This part takes the torque of the servo motor that turns a robot arm on its base down to a gear well below it. Measure everything downwards from the motor's flange face.

The motor shaft is 22 mm across and ends at 55 mm, with an M6 thread 18 deep in its end. Its 6 mm key runs from 22 to 45 mm and stands 2.4 mm proud. The mating gear has 68 teeth of module 2 at 20°, lies 89 mm off the shaft's axis, and its teeth reach from 79 to 94 mm. From 35 mm down there is a round way of 50 mm, with a floor at 98; the part must come out through it with the motor. Torque is 7.2 N m, 21.5 at peak, at up to 3,000 rpm and in both directions, in grease. One per robot, 100 robots a year.

The gear lies beyond the shaft's end, so the pinion has to be a long one: 80 mm, with a sleeve on the shaft and the teeth at the foot. The 89 mm centre distance gives 21 teeth. Their tip circle is 46 mm, which passes the 50 mm way with 2 mm to spare. They are 17 mm wide, 1 mm more than the gear at each side, so small errors in height don't matter.

At peak the tooth force is 21.5 / 0.021 = 1,020 N and the contact stress about 700 MPa. That calls for hardened teeth: 16MnCr5, hobbed and case-hardened, with the bore ground afterwards.

The 36 mm sleeve is smaller than the 37 mm root circle, so the hob runs out freely. The bore is 40 mm deep. The key carries the torque at about 50 MPa. An M6 screw from below, its head sunk 7 mm, pulls the pinion against the shaft's end. A cross hole of 8 mm lets the keyway cutter run out.

The part in FreeCAD (millimetres):

```python
"""Pinion. z = 0 is its toothed end, 95 mm below the motor's flange face; z points up, toward the motor."""

import math

import FreeCAD as App
import Part
from FreeCAD import Vector

LEAD = 0.6
CLEARANCE = {2: 2.2, 3: 3.4, 4: 4.5, 5: 5.5, 6: 6.6, 8: 9, 10: 11, 12: 13.5, 16: 18}
COUNTERBORE = {3: 6, 4: 8, 5: 10, 6: 11, 8: 15, 10: 18, 16: 36}
PLATE_Z = (199, 225, 240)
MODULE = 2
PINION_TEETH = 21
BACKLASH = 0.08
GEAR_Z = 201
GEAR_W = 15
PEDESTAL_H = 55
MOTOR_SHAFT, MOTOR_REACH, MOTOR_KEY = 22, 55, 6  # AC servo motor 130 frame 1.5 kW 7.2 N m


def polar(radius, angle):
    return Vector(radius * math.cos(math.radians(angle)), radius * math.sin(math.radians(angle)), 0)


def gear_outline(teeth):
    """Involute spur gear, 20 degrees, with a tooth on +x."""
    pitch_r, angle = MODULE * teeth / 2, math.radians(20)
    base_r, root_r, tip_r = pitch_r * math.cos(angle), pitch_r - 1.25 * MODULE, pitch_r + MODULE

    def half_tooth(r):
        roll = math.acos(min(base_r / r, 1))
        return math.degrees((math.pi * MODULE / 2 - BACKLASH) / (2 * pitch_r) + math.tan(angle) - angle - math.tan(roll) + roll)

    def flank(middle, way):
        curve = Part.BSplineCurve()
        curve.interpolate([polar(r, middle + way * half_tooth(r)) for r in radii])
        return curve.toShape()

    def root_line(middle, way):
        a = middle + way * half_tooth(low)
        return Part.LineSegment(polar(root_r, a), polar(low, a)).toShape()

    def arc(r, start, end):
        return Part.Arc(polar(r, start), polar(r, (start + end) / 2), polar(r, end)).toShape()

    low = max(base_r, root_r)
    radii = [low + (tip_r - low) * k / 4 for k in range(5)]
    pitch = 360 / teeth
    edges = []
    for k in range(teeth):
        middle = 360 * k / teeth
        edges += [
            root_line(middle, -1),
            flank(middle, -1),
            arc(tip_r, middle - half_tooth(tip_r), middle + half_tooth(tip_r)),
            flank(middle, 1),
            root_line(middle, 1),
            arc(root_r, middle + half_tooth(low), middle + pitch - half_tooth(low)),
        ]
    return Part.Face(Part.Wire(edges))


PINION_Z, PINION_W, PINION_L, PINION_SLEEVE = GEAR_Z - 1, GEAR_W + 2, 80, 36
PINION_SEAT = PLATE_Z[2] + PEDESTAL_H - MOTOR_REACH - PINION_Z  # the motor shaft's end
PINION_KEYWAY = MOTOR_SHAFT / 2 + 2.8

gear = gear_outline(PINION_TEETH).extrude(Vector(0, 0, PINION_W))
neck = Part.makeCylinder(15, 34 - PINION_W, Vector(0, 0, PINION_W))
sleeve = Part.makeCylinder(PINION_SLEEVE / 2, PINION_L - 1 - 34, Vector(0, 0, 34))
chamfer = Part.makeCone(PINION_SLEEVE / 2, PINION_SLEEVE / 2 - 1, 1, Vector(0, 0, PINION_L - 1))
part = gear.multiFuse([neck, sleeve, chamfer]).removeSplitter()

keyway = Part.makeBox(PINION_KEYWAY, MOTOR_KEY, PINION_L, Vector(0, -MOTOR_KEY / 2, PINION_SEAT + 5))
bore = Part.makeCylinder(MOTOR_SHAFT / 2, PINION_L - PINION_SEAT, Vector(0, 0, PINION_SEAT))
lead = Part.makeCone(MOTOR_SHAFT / 2, MOTOR_SHAFT / 2 + LEAD, LEAD, Vector(0, 0, PINION_L - LEAD))
screw = Part.makeCylinder(CLEARANCE[6] / 2, PINION_SEAT)
sink = Part.makeCylinder(COUNTERBORE[6] / 2, 7)
relief = Part.makeCylinder(4, 9, Vector(PINION_SLEEVE / 2, 0, PINION_SEAT + 5), Vector(-1, 0, 0))  # run-out of the keyway

for tool in (keyway, bore, lead, screw, sink, relief):
    part = part.cut(tool)

result = part.removeSplitter()
Part.show(result)
```
